This upright plate carries the inner ends of a robot's left and right suspension, 200 a year. Measured from the middle plane and the axle's height, 12 mm pivot pins pass through at ±45 mm, 52 mm above and below; a second plate holds their other ends. A 2 mm steel web on the middle plane, welded between the two plates from keel to tube, takes braking and kerbs. M8 damper bolts sit at ±120 mm, 158 mm up. Each damper pushes up with 1.9 kN, three quarters of it taken by a lug behind. The plate hangs against a 30 mm square steel tube, 440 mm long, whose underside is 192.5 mm up, and straddles a steel keel 50 mm wide with its top 35.5 mm below the axle. Suspension arms swing past beyond ±85 mm. The risen tyres begin at ±182 mm and reach 141 mm up in this plane. Nothing may hang lower than 70 mm below the axle, and spray reaches everything.

The dampers push in the plate's own plane, and the web takes what pushes across it, so a flat 3 mm plate of S235 is enough, laser-cut and welded to tube, keel and web. The welded frame is painted against the spray, with the pin holes masked; these are greased when the pins go in. At a damper bolt, 500 N on 8 × 3 mm is 21 MPa of bearing pressure.

The outline follows what moves past it. Up to 64 mm above the axle it is only 62 mm wide each side, clear of the arms. It then flares to ±205 mm at 167 mm, above the risen tyres, to reach the damper bolts and a long weld on the tube, which it laps by 25 mm.

A notch 50.6 mm wide drops over the keel. The foot, 65.5 mm below the axle, leaves 7.5 mm of steel under the lower pin holes. These are 12.03 mm, reamed in line with the partner plate after welding, because heat would pull finished holes out of line. A 130 × 96 mm window, below and above which the web is welded, saves about 0.29 kg. Its edges and the outer ones are broken by 0.3 mm.

The model, in CadQuery:

```python
"""Bulkhead, drawn lying flat: x runs from the robot's middle plane, y is the height above the axle, z the thickness."""

import cadquery as cq

EDGE_BREAK = 0.3  # on the large cut pieces that a hand meets; the small ones are tumbled
WHEEL_D = 255
AXLE_Z = WHEEL_D / 2
PIVOT_X = 45
PIVOT_Z = 52
PIN_HOLE = 12.03
DAMPER_TOP = (120, 158)
TUBE = 30
RAIL_TOP = 350
KEEL_W, KEEL_H, KEEL_Z, BULKHEAD_FOOT = 50, 20, 72, 62
BULKHEAD_T = 3
BULKHEAD_LAP = 25
BULKHEAD_WINGS = (205, 104)
TRAY_Z = KEEL_Z + KEEL_H


def four(x, y):
    return [(x, y), (-x, y), (-x, -y), (x, -y)]


def rounded(corners, t):
    """A plate of thickness t with an outline from (x, y, radius) corners."""
    plate = cq.Workplane("XY").polyline([c[:2] for c in corners]).close().extrude(t)
    for x, y, radius in corners:
        if radius:
            plate = plate.edges("|Z").edges(cq.selectors.NearestToPointSelector((x, y, t / 2))).fillet(radius)
    return plate


def mirrored(half):
    return half + [(-x, y, r) for x, y, r in half[::-1] if x]


def plate_holes(plate, t, *patterns):
    """Cuts (diameter, points) patterns out of the plate."""
    for d, points in patterns:
        plate = plate.cut(cq.Workplane("XY").pushPoints(points).circle(d / 2).extrude(t))
    return plate


wing = BULKHEAD_WINGS[0]
flare = (82, 160)
holes = [(8.2, [(s * DAMPER_TOP[0], DAMPER_TOP[1]) for s in (-1, 1)])]

top, foot, waist, notch = RAIL_TOP - TUBE + BULKHEAD_LAP - AXLE_Z, BULKHEAD_FOOT - AXLE_Z, PIVOT_X + 17, KEEL_W / 2 + 0.3

part = rounded(
    mirrored([(notch, TRAY_Z - AXLE_Z, 0), (notch, foot, 0), (waist, foot, 12), (waist, flare[0], 30), (wing, flare[1], 12), (wing, top, 3)]),
    BULKHEAD_T,
)
window = cq.Workplane("XY", origin=(0, 132, 0)).rect(130, 96).extrude(BULKHEAD_T).edges("|Z").fillet(20)
part = part.cut(window)

# Holes that a screw, nut or sensor covers stay square.
part = part.faces("|Z").edges().chamfer(EDGE_BREAK)
part = plate_holes(part, BULKHEAD_T, (PIN_HOLE, four(PIVOT_X, PIVOT_Z)), *holes)

result = part
```
